- It joins a robot's last joint to whatever gripper is fitted; 200 a year.
- Upper side: the joint's output ends in a spigot, 83.94 across and 13 long, with twelve M4 threads pointing outward, 7 from the mouth. They stand in two opposite fans of six, 27 degrees apart, with the fans' middles at 0 and 180 degrees. A slot at 0 degrees takes a 4 mm dowel. The joint is 96 across.
- Lower side: ISO 9409-1-63-4-M6, its locating pin also at 0 degrees. Gripper screws reach 10 mm in.
- A socket with an M8 thread faces sideways, 20 below the mouth, at -30 degrees. Its 3 mm lead comes down the joint's axis and must turn to it inside.
- Load: 27 kg hanging, and 180 Nm at the peak about any axis.
- Splashed and dusty surroundings.

Both ends are round and must share one axis, so I turn the piece from 6061-T6 and then mill and drill the hole patterns.

The upper end is a collar with an 84 bore, 13 deep. Twelve countersunk M4 screws draw the spigot tight. In twist they share 180 / 0.042 = 4,290 N, or 357 N each; a tilting moment about doubles that. A pressed 4 mm dowel sets the angle.

Below the collar the bore narrows to 76, which leaves a ledge for the spigot to stop on. The room goes down to 25 mm, enough for the lead to turn toward the socket's hole at 20.

The floor is 13 thick, so the gripper's M6 screws get their full 10 mm of thread. When the moment acts across the pattern's diagonal, one screw takes 180 / 0.063 = 2.9 kN. The face is 80 across with a 40 pilot, 6 deep, and a cone leads up to the joint's 96. In all the flange is 38 long.

The middle of the floor is closed, and 7 thick over the pilot, to keep splashes and dust out of the joint. A 20 bore there would open into the hollow axis, and only the gripper's face, without a seal, could cover it; nothing needs to pass, since the lead leaves by the socket. The four M6 holes do run through into the room, so the gripper's screws, like the socket, go in with thread sealant. So do the twelve M4 screws, with sealant under their heads too, since their clearance holes lead to the spigot's fit and through its slot into the room.

The model, in CadQuery:

```python
"""Tool flange."""

from math import cos, radians, sin

import cadquery as cq

CLEARANCE = {3: 3.4, 4: 4.5, 5: 5.5, 6: 6.6, 8: 9, 10: 11, 12: 13.5, 16: 17.5}
SUNK_HEAD = 2.24  # ISO 10642 head, in thread diameters
LEAD_IN = 0.5
JOINT_GAP = 2  # between a housing and the next link; the face seal's lip stands in it
HEAD_SINK = 0.5  # of a countersunk head under a round face
LEDGE = 4  # that a spigot stops on
DOWEL_PRESS = 0.03
DOWEL_PLAY = 0.02

neck = 96  # diameter of the output end and of the branch
collar = 84  # bore of the branch
collar_depth = 13
collar_screws = (12, 4, 12, 7)  # count, thread, length, distance from the end
collar_pitch = 27  # degrees; the screws stand in two fans, clear of the crown
dowel = (4, 10)  # in each collar and output flange: diameter, length
web = 6  # of the output flange
collar_dowel = web - JOINT_GAP + dowel[0] / 2 + 1  # from the collar's end, beyond the output flange's web

ISO_D, ISO_CIRCLE, ISO_PILOT, ISO_DOWEL = 80, 63, 40, 6
TOOL_LENGTH, TOOL_COLLAR, TOOL_SOCKET = 38, 27, 20


def half_section(*corners):
    """Points of a section to revolve about Z, from corners (diameter, z) or (diameter, z, chamfer)."""
    spots, points = [cq.Vector(c[0] / 2, c[1]) for c in corners], []
    for k, (corner, spot) in enumerate(zip(corners, spots)):
        neighbours = (spots[k - 1], spots[(k + 1) % len(spots)])
        points += [spot + (n - spot).normalized() * corner[2] for n in neighbours] if len(corner) > 2 else [spot]
    return [(p.x, p.y) for p in points]


def radial(angle):
    """A workplane that touches the neck at an angle, with its normal pointing outward and its y along Z."""
    x, y = cos(radians(angle)), sin(radians(angle))
    return cq.Workplane(cq.Plane(origin=(neck / 2 * x, neck / 2 * y, 0), xDir=(-y, x, 0), normal=(x, y, 0)))


def make_tool_flange():
    """Z = 0 at the collar's mouth; the face is ISO 9409-1-63-4-M6. The middle of the floor is closed against splashes and dust."""
    z = -TOOL_LENGTH
    room, floor = collar - 2 * LEDGE, 2 - TOOL_COLLAR
    section = half_section(
        (collar + 2, 0), (collar, -1), (collar, -collar_depth), (room, -collar_depth),
        (room, floor), (0, floor), (0, z + 6), (ISO_PILOT, z + 6), (ISO_PILOT, z, LEAD_IN), (ISO_D, z, LEAD_IN),
        (ISO_D, -TOOL_COLLAR - 4), (neck, -TOOL_COLLAR, 1), (neck, 0, LEAD_IN))
    part = cq.Workplane("XZ").polyline(section).close().revolve(360, (0, 0, 0), (0, 1, 0))

    # the collar's radial screws and the dowel that clocks it
    count, thread, _, distance = collar_screws
    head = SUNK_HEAD * thread + 2 * HEAD_SINK
    for k in range(count // 2):
        angle = collar_pitch * (k + 0.5 - count / 4)
        for side in (0, 180):
            part = (
                part.copyWorkplane(radial(angle + side))
                .pushPoints([(0, -distance)])
                .cskHole(CLEARANCE[thread], head, 90, depth=(neck - collar) / 2 + 2)
            )
    part = (
        part.copyWorkplane(radial(0))
        .pushPoints([(0, -collar_dowel)])
        .hole(dowel[0] - DOWEL_PRESS, (neck - collar) / 2 + 1)
    )

    # the ISO face's screws and pin
    face = cq.Workplane(cq.Plane(origin=(0, 0, z), xDir=(1, 0, 0), normal=(0, 0, -1)))
    part = (
        part.copyWorkplane(face)
        .polarArray(ISO_CIRCLE / 2, 45, 360, 4)
        .hole(6, floor - z)
    )
    part = (
        part.copyWorkplane(face)
        .pushPoints([(ISO_CIRCLE / 2, 0)])
        .hole(ISO_DOWEL + DOWEL_PLAY, 7)
    )

    # the tool socket
    return (
        part.copyWorkplane(radial(-30))
        .pushPoints([(0, -TOOL_SOCKET)])
        .hole(8, (neck - room) / 2 + 1)
    )


result = make_tool_flange()
```
